Probes, valves and pipe fittings screw into the side of a small steam boiler, and each needs a threaded seat. All have G3/8 parallel male threads to ISO 228, 9 mm long, and some carry rods up to 9 mm thick that reach into the water. The shell is steel, 290 mm outside diameter and 6 mm thick, with 25 mm of lagging around it. A spanner must reach the fitting's hexagon with the lagging in place. The boiler relieves at 11 bar and is tested with water at 22. Ten seats to a boiler make 3,000 a year.

The seat must be weldable and hold a thread that is undone for service, so it is turned from S235 bar. At 3,000 a year it suits a CNC lathe: turn, drill, ream, tap and part off.

Measured from the shell, the socket is 30 mm long, which puts its mouth 5 mm outside the lagging. The body is 25 mm across. That leaves 4.2 mm of wall outside the thread, where 22 bar causes only 2.2 × 16.7 / 8.3 = 4.4 MPa.

The thread is 12 mm deep, so a 9 mm fitting never bottoms. A 15.3 mm bore runs right through and passes the rods. The inner end is a 21.3 mm spigot as long as the shell is thick. It centres the socket in its hole for welding and ends level with the shell's inside. The mouth has a 1 mm chamfer.

CAD program (OpenSCAD, mm):

```openscad
// Socket.

$fn = 96;

G38 = 16.66;
EDGE = 1;
SHELL_T = 6;
SOCKET = [25, 21.3, 15.3, G38, 12];
SOCKET_L = 30;

sizes = SOCKET;

outside = sizes[0];
spigot = sizes[1];
bore = sizes[2];
thread_d = sizes[3];
depth = sizes[4];

eps = 0.01;

module shell() {
    rotate_extrude()
        polygon([
            [0, -SHELL_T],
            [spigot / 2, -SHELL_T],
            [spigot / 2, 0],
            [outside / 2, 0],
            [outside / 2, SOCKET_L - EDGE],
            [outside / 2 - EDGE, SOCKET_L],
            [0, SOCKET_L]
        ]);
}

module socket() {
    difference() {
        shell();
        translate([0, 0, -SHELL_T - eps])
            cylinder(d = bore, h = SHELL_T + SOCKET_L + 2 * eps);
        translate([0, 0, SOCKET_L - depth])
            cylinder(d = thread_d, h = depth + eps);
    }
}

socket();
```
